- What it does: holds the two ball bearings of a robot arm's shaft, and the sensor that reads the shaft's angle.
- Datum: the mounting plate's face, z = 0, with z outward along the shaft.
- Plate: a 41 mm hole on the axis and four 5.5 mm holes on a 71 mm circle; the plate is 4 mm thick.
- Bearings: 25 × 47 × 12 mm, one against the plate, the other ending at z = 62.
- Sensor: M8 × 1 barrel with a 13 mm nut, square to the shaft at z = 31. It lies in line with one of the plate's 5.5 mm holes and faces a 36 mm magnet ring at a gap of 1 mm.
- Room: a 60 mm opening in a cover at z = 51.5 to 53, then a turning 62 mm pocket that ends at z = 66.
- Loads: 24 N of arm at z = 130; 53 N sideways at z = 143 when a visitor leans on the hand; 168 N of belt pull 19.5 mm behind the plate's face.
- Quantity: two a year, for indoor use.

The bearings must share one axis, so both 47 mm seats are bored from the flange end in one chucking. That rules out a shoulder between them. Instead a 3 mm lip, bored to 41 mm, stops the outer bearing at z = 62, and the mounting plate holds the inner one.

I turn it from aluminium bar. The loads are light: the belt puts about 168 × 75.5 / 50 = 254 N on the inner bearing, and a visitor 53 × 137 / 50 = 145 N on the outer. The outside is 58 mm, which leaves a 5.5 mm wall and passes the cover with 1 mm all round. The total length of 65 mm stays 1 mm short of the pocket's end.

The flange is 84 mm across and 6 mm thick, with four M5 threads right through, so 10 mm screws from behind the plate use its full depth.

The sensor's nut can't seat on a round wall. A 16 mm flat, 1.5 mm deep, is milled for it round the M8 × 1 threaded hole.

The part in OpenSCAD (millimetres):

```openscad
// Shoulder housing.

$fn = 192;

eps = 0.01;
lead_in = 0.5;
shoulder_bearing = [25, 32, 47];
housing_lip = 3;
housing_flange = 6;
lip_step = 6;  // the step is on the diameter
shoulder_span = 62;
shoulder_housing_d = 58;
shoulder_flange_d = 84;
shoulder_pcd = 71;
spot_d = 16;
spot_deep = 1.5;

// Goes down from the origin.
module bore(d, depth) {
    translate([0, 0, -depth])
        cylinder(d = d, h = depth + eps);
}

// Both bearings go in from the flange; the lip holds one outer ring and the frame's plate the other.
module housing_body(seat, span, outside, flange) {
    r = seat / 2;
    top = span + housing_lip;
    rotate_extrude()
        polygon([
            [r + lead_in, 0],
            [flange / 2, 0],
            [flange / 2, housing_flange],
            [outside / 2, housing_flange],
            [outside / 2, top - 1],
            [outside / 2 - 1, top],
            [r - lip_step / 2, top],
            [r - lip_step / 2, span],
            [r, span],
            [r, lead_in]
        ]);
}

difference() {
    housing_body(shoulder_bearing[2], shoulder_span, shoulder_housing_d, shoulder_flange_d);

    for (k = [0 : 3])
        rotate([0, 0, 90 * k])
            translate([shoulder_pcd / 2, 0, housing_flange])
                bore(5, housing_flange + eps);

    translate([shoulder_housing_d / 2, 0, shoulder_span / 2])
        rotate([0, 90, 0]) {
            bore(spot_d, spot_deep);
            bore(8, shoulder_housing_d / 2);  // angle sensor, M8 x 1
        }
}
```
